Please draw the mount that holds a 160 g action camera on a drone's deck. At full throttle the camera presses down with 7.8 N. It tilts by hand from level to 45° up and is then locked by its own thumbscrew. The mount should take some vibration out of the picture and give way in a crash.

Datum is the deck's surface, midway between four M2 holes at (±9.3, ±12), x across. Deck screws with 5.5 mm heads stand at (±19.5, -15.5), and the battery's pad begins at y 17. Tabs 1 mm high stand up through the deck at x ±13 to ±15, y -14.5 to -10.5 and 0 to 4.

The camera's foot has two fingers, 3 mm thick and 3 mm apart, with ends of 7.5 mm radius round an M5 hole. The thumbscrew's stud is 20 mm long. An M5 nut, 8 mm across flats and 4.7 mm high, must stay in the mount when the camera is off. We need 400 a year.

Two camera fingers need three prongs. The middle one is 3 mm thick and the gaps are 3.2 mm, so the fingers slide in and the thumbscrew closes the soft prongs on them. TPU gives the damping and bends in a crash. Moulding forms prongs and foot together.

The axis is 15 mm above the deck, which leaves 7.5 mm under the rounded finger ends, enough to pass the 3.6 mm foot as the camera tilts.

The outer prongs are 5.5 mm thick to house the nut. Its pocket is 7.8 mm across flats, 0.2 mm tight, and 4.2 mm deep. The nut then starts 16.2 mm from the thumbscrew's bearing face, and a 20 mm stud takes 3.8 mm of thread. That is a little less than the full nut, but a deeper pocket would thin the 1.3 mm floor.

Cores from below leave the thick prongs side walls of about 1.65 mm from the top of the foot to 8.5 mm above the deck. Above its core, the prong without the nut stays solid, 5.5 mm thick round its hole, so the prongs don't cool evenly. That end sets the time in the mould and may sink a little, which a soft clamping face can bear. Four lugs on the foot carry the screws.

CAD program (build123d, mm):

```python
"""Action camera mount."""

from build123d import *

M2_HOLE = 2.2
M5_HOLE = 5.2
M5_NUT_AF = 8
SQUEEZE = 0.2  # a TPU piece is this much tighter than what it grips
DRAFT = 0.5  # on the cores; the other soft faces strip from the mould without
CLEVIS_AXIS_H = 15
CLEVIS_R = 7.5
CLEVIS_CHAMFER = 0.8
PRONG_MIDDLE, PRONG_GAP, PRONG_OUTER = 3, 3.2, 5.5
CLEVIS_X = PRONG_MIDDLE / 2 + PRONG_GAP + PRONG_OUTER
CLEVIS_FOOT, CLEVIS_FOOT_T = (24.6, 23), 3.6
CLEVIS_SCREWS, CLEVIS_LUG_R, CLEVIS_BLEND = (18.6, 24), 2.9, 2
PRONG_CORE = (2.2, 10, 8.5)  # the outer prongs are cored from below
CLEVIS_NUT_DEPTH = 4.2  # the nut is pressed into the left prong; a thumbscrew of 20 takes 3.8 of its thread
BASE = (Align.CENTER, Align.CENTER, Align.MIN)

with BuildPart() as mount:
    with BuildSketch(Plane.YZ):
        with Locations((0, CLEVIS_AXIS_H)):
            Circle(CLEVIS_R)
        Rectangle(2 * CLEVIS_R, CLEVIS_AXIS_H, align=(Align.CENTER, Align.MIN))
    extrude(amount=CLEVIS_X, both=True)
    cheeks = mount.faces().filter_by(Axis.X)
    chamfer([e for f in cheeks for e in f.edges() if e.center().Z > 0], CLEVIS_CHAMFER)
    with GridLocations(PRONG_MIDDLE + PRONG_GAP, 0, 2, 1):
        Box(PRONG_GAP, 2 * CLEVIS_R, CLEVIS_AXIS_H + CLEVIS_R, align=BASE, mode=Mode.SUBTRACT)
    with BuildSketch() as foot:
        Rectangle(*CLEVIS_FOOT)
        with GridLocations(*CLEVIS_SCREWS, 2, 2):
            Circle(CLEVIS_LUG_R)
        fillet([v for v in foot.vertices() if abs(v.X) < CLEVIS_SCREWS[0] / 2], CLEVIS_BLEND)
        with GridLocations(*CLEVIS_SCREWS, 2, 2):
            Circle(M2_HOLE / 2, mode=Mode.SUBTRACT)
    extrude(amount=CLEVIS_FOOT_T)
    with BuildSketch(), GridLocations(2 * CLEVIS_X - PRONG_OUTER, 0, 2, 1):
        Rectangle(*PRONG_CORE[:2])
    extrude(amount=PRONG_CORE[2], taper=DRAFT, mode=Mode.SUBTRACT)
    with Locations(Plane.YZ), Locations((0, CLEVIS_AXIS_H)):
        Hole(M5_HOLE / 2)
    with BuildSketch(Plane.YZ.offset(-CLEVIS_X)), Locations((0, CLEVIS_AXIS_H)):
        RegularPolygon((M5_NUT_AF - SQUEEZE) / 2, 6, major_radius=False, rotation=30)
    extrude(amount=CLEVIS_NUT_DEPTH, mode=Mode.SUBTRACT)

result = mount.part
```
